This shaft carries torque from a joint drive to the mitre pinion of an underwater arm's elbow, in sea water, while a 3.9 mm cable runs through its middle and bends over a rubber grommet glued into its mouth. Measured from the point where the gear axes cross, the elbow's turning boss reaches 13.5 mm, the pinion, 16 mm in bore, grips from 22 to 34 mm, a water-lubricated bush of 16.2 mm bore holds from 36 to 48 mm, with a flange that reaches down to the pinion, and the drive's hub face lies at 110 mm with a 15 mm socket, free for 4 mm above a cable gland, four M4 threads on a 26 mm circle and two 4 mm pins between them. Round the hub there is a space 56 mm across and 11 mm deep; the torque peaks at 37 Nm, the teeth push sideways with about 1.8 kN at 21 mm, and 24 shafts are needed a year.

Sea water, a wet bush and a cable inside call for a corrosion-proof tube. Titanium grade 2 gives that at about 275 MPa yield. It is turned to 16 mm with an 8 mm bore, and the flange in one with it.

Two flats, 13 mm apart, drive the pinion. Taken as a 13 mm tube, that section sees 100 MPa of shear at 37 Nm and about 136 MPa of bending from the tooth force, some 220 MPa together. That is close, but only at peak. The flats run 1 mm past the pinion, so the bush's flange sets its place and not the shaft.

At the hub, a 15 mm spigot centres the shaft. A flange 36 mm across and 4 mm thick takes screws and pins, and leaves room for the heads in the 11 mm space. The tip ends at 20 mm, clear of the turning boss, and its bore is chamfered to lead in the grommet, which keeps the cable off the metal.

CAD program (CadQuery, mm):

```python
"""Elbow shaft. The gear axes cross at z = -116, and z runs from there toward the drive, whose hub face is at z = -6. Hollow for the wires; two flats drive the pinion.
They run on past it, so that it is set against the bush's flange, which alone fixes its place in the mesh."""

import cadquery as cq

ELBOW_FACE = 260
ELBOW = 376
SHAFT_D, SHAFT_BORE, SHAFT_FLATS, SHAFT_TIP, SHAFT_FLATS_END = 16, 8, 13, 20, 35
SLIP = 0.04
HUB_PROUD = 6
GLAND_ROOM = 15
HUB_PCD = 26
CLEAR = 4.5

r, spigot, apex, flange = SHAFT_D / 2, (GLAND_ROOM - SLIP) / 2, ELBOW_FACE - ELBOW, -HUB_PROUD - 4
bore, tip = SHAFT_BORE / 2, apex + SHAFT_TIP

shaft = (
    cq.Workplane("XZ")
    .moveTo(bore + 0.8, tip)
    .lineTo(r - 0.5, tip)
    .lineTo(r, tip + 0.5)
    .lineTo(r, flange - 1)
    .tangentArcPoint((r + 1, flange), relative=False)
    .lineTo(18 - 0.3, flange)
    .lineTo(18, flange + 0.3)
    .lineTo(18, -HUB_PROUD - 0.3)
    .lineTo(18 - 0.3, -HUB_PROUD)
    .lineTo(spigot, -HUB_PROUD)
    .lineTo(spigot, -3 - 0.4)
    .lineTo(spigot - 0.4, -3)
    .lineTo(bore + 0.5, -3)
    .lineTo(bore, -3 - 0.5)
    .lineTo(bore, tip + 0.8)
    .close()
    .revolve(360, (0, 0, 0), (0, 1, 0))
)

flat_w = 9 - SHAFT_FLATS / 2
flat_x = (9 + SHAFT_FLATS / 2) / 2
flats = (
    cq.Workplane("XY", origin=(0, 0, apex))
    .pushPoints([(-flat_x, 0), (flat_x, 0)])
    .rect(flat_w, 16)
    .extrude(SHAFT_FLATS_END)
)

# Screw holes of a link that sits on a hub, and those for the two pins that carry the torque
hub_face = cq.Workplane("XY", origin=(0, 0, -HUB_PROUD))
result = (
    shaft.cut(flats)
    .copyWorkplane(hub_face)
    .polarArray(HUB_PCD / 2, 45, 360, 4)
    .hole(CLEAR)
    # Reamed, with a chamfer that leads the pin in.
    .copyWorkplane(hub_face)
    .polarArray(HUB_PCD / 2, 90, 360, 2)
    .cskHole(4.05, 4.05 + 0.6, 90)
)
```
